Wanted: the base of a micro servo, 200,000 a year. It stands flat in a truck's pocket, in dust and damp. X runs from mid-length, Y from mid-width, Z up from the base, in mm.
- The middle case sits on it at Z 6.0: 27.8 × 13.4 outside, 1.0 walls, and a post of 1.5 radius round each screw.
- Four screws at X ±12.1, Y ±4.95, shank 1.4, heads 2.5 × 0.8. Nothing may stand below Z 0.
- Motor at X −6.2: end cap at Z 2.0, a 4.0 nose down to Z 1.3, tags at Y ±3.6 down to Z 1.15. It must not back out.
- Circuit board: underside Z 9.8, edges at Y ±5.45. Ledges press on its top at X 2.6 and 7.8, outside Y ±4.75.
- Three 1.1 cores leave abreast at the +X end, centred on Z 6.0; a tug must not reach their solder joints. Silicone sealant is run in round them once the case is shut.

The motor's tags leave 1.15 mm above the base, so the floor is 1.0 mm thick and the walls match it. The cover is injection moulded in PBT-GF30, drawn straight off its core. The flanks of its posts and tongues lean 0.5°: parallel to the draw over as much as 8.6 mm, they would drag in the core. The posts are 1.0 mm wide at Z 6.0 and the tongues 1.2 mm.

Corner notches 0.9 mm deep hide the 0.8 mm screw heads. Behind each notch the floor steps up, so it stays 1.0 mm thick there too.

Two low ribs end 0.1 mm behind the motor's end cap and keep it from backing out. Four posts rise inside the middle case's walls to Z 9.6, under the four ledges. They trap the board with 0.2 mm of play and without screws. The 0.8 mm board may stray by 0.08 mm and each of the two mouldings by 0.1 mm, about 0.16 mm together (root of the summed squares). With only 0.05 mm of play, the posts could meet the board up to 0.11 mm before the seam shuts.

Four tongues, 0.8 mm high, stand beside the screw posts and locate the cover with 0.08 mm of play. The rim has half of a slot 0.85 mm high in all, which pinches the 1.1 mm cores by 23% and takes a tug on the lead.

CAD program (FreeCAD, mm):

```python
"""Bottom cover."""

import FreeCAD as App
import Part
from FreeCAD import Vector
from math import radians, sqrt, tan

CASE_L, CASE_T, CORNER_R = 27.8, 13.4, 0.7  # at the lower seam, where the case is widest
DRAFT = 0.5
WALL = 1.0
LOWER_SEAM = 6.0
EDGE_R = 0.3
INSIDE_R = 0.25
SEAM_PLAY = 0.08
OUTPUT_X = 6.65
GEAR_CENTRES = 6.75
MOTOR_CENTRES = 6.1
PIN_X = OUTPUT_X - GEAR_CENTRES
MOTOR_X = PIN_X - MOTOR_CENTRES
DECK_UNDER = 17.0
RIB_W = 0.9
LEDGE_XS, LEDGE_Y, LEDGE_W = (2.6, 7.8), 4.75, 1.0  # the board lies between these and the bottom cover's posts
NOTCH_W, NOTCH_DEPTH = 3.4, 0.9
TONGUE_L, TONGUE_T, TONGUE_H = 1.2, 0.7, 0.8
BOARD_PLAY = 0.2  # over the posts: board and mouldings stray by 0.16 together
BACKSTOP_PITCH, BACKSTOP_L, BACKSTOP_GAP = 7.6, 3.0, 0.1  # ribs behind the motor's end cap
EXIT_W, EXIT_H = 4.4, 0.85  # the lead's slot, half in each part: it pinches the insulation by 23%
SCREW_X, SCREW_Y = 12.1, 4.95
SCREW_HOLE_D = 1.6
POST_R = 1.5
SCREWS = [(i * SCREW_X, j * SCREW_Y) for i in (-1, 1) for j in (-1, 1)]
MOTOR_L = 15
MOTOR_REAR = DECK_UNDER - MOTOR_L
BOARD_Z = 9.8
SLOPE = tan(radians(DRAFT))


def case_size(z, inset=0.0):
    """Length and thickness of the drafted case at height z."""
    less = 2 * (abs(z - LOWER_SEAM) * SLOPE + inset)
    return CASE_L - less, CASE_T - less


def rounded_rectangle(x, y, z, length, width, radius):
    """The outline of a rectangle with round corners, centred on x, y at height z."""
    x0, x1 = x - length / 2, x + length / 2
    y0, y1 = y - width / 2, y + width / 2
    r, m = radius, radius * (1 - sqrt(0.5))

    def line(xa, ya, xb, yb):
        return Part.LineSegment(Vector(xa, ya, z), Vector(xb, yb, z)).toShape()

    def arc(xa, ya, xm, ym, xb, yb):
        return Part.Arc(Vector(xa, ya, z), Vector(xm, ym, z), Vector(xb, yb, z)).toShape()

    return Part.Wire([
        line(x0 + r, y0, x1 - r, y0),
        arc(x1 - r, y0, x1 - m, y0 + m, x1, y0 + r),
        line(x1, y0 + r, x1, y1 - r),
        arc(x1, y1 - r, x1 - m, y1 - m, x1 - r, y1),
        line(x1 - r, y1, x0 + r, y1),
        arc(x0 + r, y1, x0 + m, y1 - m, x0, y1 - r),
        line(x0, y1 - r, x0, y0 + r),
        arc(x0, y0 + r, x0 + m, y0 + m, x0 + r, y0),
    ])


def case_plan(z):
    """The case's outline at height z."""
    length, width = case_size(z)
    return rounded_rectangle(0, 0, z, length, width, CORNER_R - (CASE_T - width) / 2)


def corner_blocks(z, reach):
    """The outline of a block in each corner that reaches so far past the screw, toward the middle."""
    size = 6
    x, y = SCREW_X - reach + size / 2, SCREW_Y - reach + size / 2
    return [rounded_rectangle(i * x, j * y, z, size, size, reach) for i in (-1, 1) for j in (-1, 1)]


def room_plan(z):
    """The room inside the walls at height z, without the screw posts."""
    length, width = case_size(z, WALL)
    x, y = length / 2, width / 2
    return Part.makePolygon([Vector(-x, -y, z), Vector(x, -y, z), Vector(x, y, z), Vector(-x, y, z), Vector(-x, -y, z)])


def post_plans(z):
    """The four screw posts at height z."""
    return corner_blocks(z, POST_R + (LOWER_SEAM - z) * SLOPE)


def extruded(wire, direction):
    return Part.Face(wire).extrude(direction)


def wall_rib(x, y, angle, wall_at, thickness, top, width):
    """A rib on the bottom cover's wall, which rises past the seam inside the middle case; the width is that at the seam.

    The wall lies at the given angle from x, y."""
    outer = wall_at - SEAM_PLAY
    inner, tip, in_wall = outer - thickness, outer - (top - LOWER_SEAM) * 1.2 * SLOPE, outer + WALL / 2
    corners = [(inner - (top - WALL) * 1.2 * SLOPE, WALL), (inner, top), (tip - 0.2, top), (tip, top - 0.3), (outer, LOWER_SEAM), (in_wall, LOWER_SEAM), (in_wall, WALL)]
    profile = Part.makePolygon([Vector(across, -width, z) for across, z in corners + corners[:1]])
    rib = extruded(profile, Vector(0, 2 * width, 0))

    # Drafted flanks, to release from the core
    low, high = width / 2 + LOWER_SEAM * SLOPE, width / 2 - LOWER_SEAM * SLOPE
    flanks = [(-low, 0), (low, 0), (high, 2 * LOWER_SEAM), (-high, 2 * LOWER_SEAM), (-low, 0)]
    rib = rib.common(extruded(Part.makePolygon([Vector(0, v, z) for v, z in flanks]), Vector(CASE_L, 0, 0)))
    place = App.Placement(Vector(x, y, 0), App.Rotation(Vector(0, 0, 1), angle))
    return rib.transformed(place.toMatrix())


notch_reach = NOTCH_W - (CASE_L / 2 - SCREW_X)
end_wall, side_wall = CASE_L / 2 - WALL, CASE_T / 2 - WALL
off_screw, tongue_top = POST_R + SEAM_PLAY + TONGUE_L / 2, LOWER_SEAM + TONGUE_H
cover = Part.makeLoft([case_plan(z) for z in (0, LOWER_SEAM)], True, True)

# Corner notches for the screw heads
cover = cover.cut([extruded(w, Vector(0, 0, NOTCH_DEPTH)) for w in corner_blocks(0, notch_reach)])
cover = cover.makeFillet(EDGE_R, [e for e in cover.Edges if e.CenterOfMass.z < 0.001])

# Room, with a pad behind each notch
room = Part.makeLoft([room_plan(z) for z in (WALL, LOWER_SEAM)], True, True)
room = room.cut([Part.makeLoft([low, high], True, True) for low, high in zip(post_plans(WALL), post_plans(LOWER_SEAM))])
room = room.cut([extruded(w, Vector(0, 0, NOTCH_DEPTH)) for w in corner_blocks(WALL, notch_reach + 0.9)])
room = room.makeFillet(INSIDE_R, [e for e in room.Edges if e.CenterOfMass.z < WALL + 0.001])
cover = cover.cut(room)

# Tongues that locate it between the middle case's screw posts; those at the motor's end stand on the end wall, clear of the can
ribs = []
for side in (-1, 1):
    ribs.append(wall_rib(SCREW_X - off_screw, 0, side * 90, side_wall, TONGUE_T, tongue_top, TONGUE_L))
    ribs.append(wall_rib(0, side * (SCREW_Y - off_screw), 180, end_wall, TONGUE_T, tongue_top, TONGUE_L))

# Under the seam a web joins each tongue to its screw post
web_l, web_w = 2 * (SEAM_PLAY + TONGUE_T), 4 * SEAM_PLAY
for side in (-1, 1):
    corner = Vector(SCREW_X - POST_R - web_w / 2, side * side_wall - web_l / 2, WALL)
    ribs.append(Part.makeBox(web_w, web_l, LOWER_SEAM - WALL, corner))
    corner = Vector(-end_wall - web_l / 2, side * (SCREW_Y - POST_R) - web_w / 2, WALL)
    ribs.append(Part.makeBox(web_l, web_w, LOWER_SEAM - WALL, corner))

# Posts that hold the board against its ledges
for side in (-1, 1):
    for x in LEDGE_XS:
        ribs.append(wall_rib(x, 0, side * 90, side_wall, side_wall - SEAM_PLAY - LEDGE_Y, BOARD_Z - BOARD_PLAY, LEDGE_W))

# Backstops for the motor
for side in (-1, 1):
    corner = Vector(MOTOR_X + side * BACKSTOP_PITCH / 2 - RIB_W / 2, -BACKSTOP_L / 2, WALL)
    ribs.append(Part.makeBox(RIB_W, BACKSTOP_L, MOTOR_REAR - BACKSTOP_GAP - WALL, corner))
cover = cover.fuse(ribs).removeSplitter()

# Screw holes and the lead's slot
hole_r, lead_in = SCREW_HOLE_D / 2, 0.1
cover = cover.cut([Part.makeCylinder(hole_r, LOWER_SEAM - NOTCH_DEPTH, Vector(x, y, NOTCH_DEPTH)) for x, y in SCREWS])
cover = cover.cut([Part.makeCone(hole_r + lead_in, hole_r, lead_in, Vector(x, y, NOTCH_DEPTH)) for x, y in SCREWS])

slot_x, slot_y, slot_r = CASE_L / 2 - 1.5 * WALL, (EXIT_W - EXIT_H) / 2, EXIT_H / 2
low, high = LOWER_SEAM - slot_r, LOWER_SEAM + slot_r
slot = Part.Wire([
    Part.LineSegment(Vector(slot_x, -slot_y, low), Vector(slot_x, slot_y, low)).toShape(),
    Part.Arc(Vector(slot_x, slot_y, low), Vector(slot_x, EXIT_W / 2, LOWER_SEAM), Vector(slot_x, slot_y, high)).toShape(),
    Part.LineSegment(Vector(slot_x, slot_y, high), Vector(slot_x, -slot_y, high)).toShape(),
    Part.Arc(Vector(slot_x, -slot_y, high), Vector(slot_x, -EXIT_W / 2, LOWER_SEAM), Vector(slot_x, -slot_y, low)).toShape(),
])
cover = cover.cut(extruded(slot, Vector(2 * WALL, 0, 0)))

result = cover.removeSplitter()
Part.show(result)
```
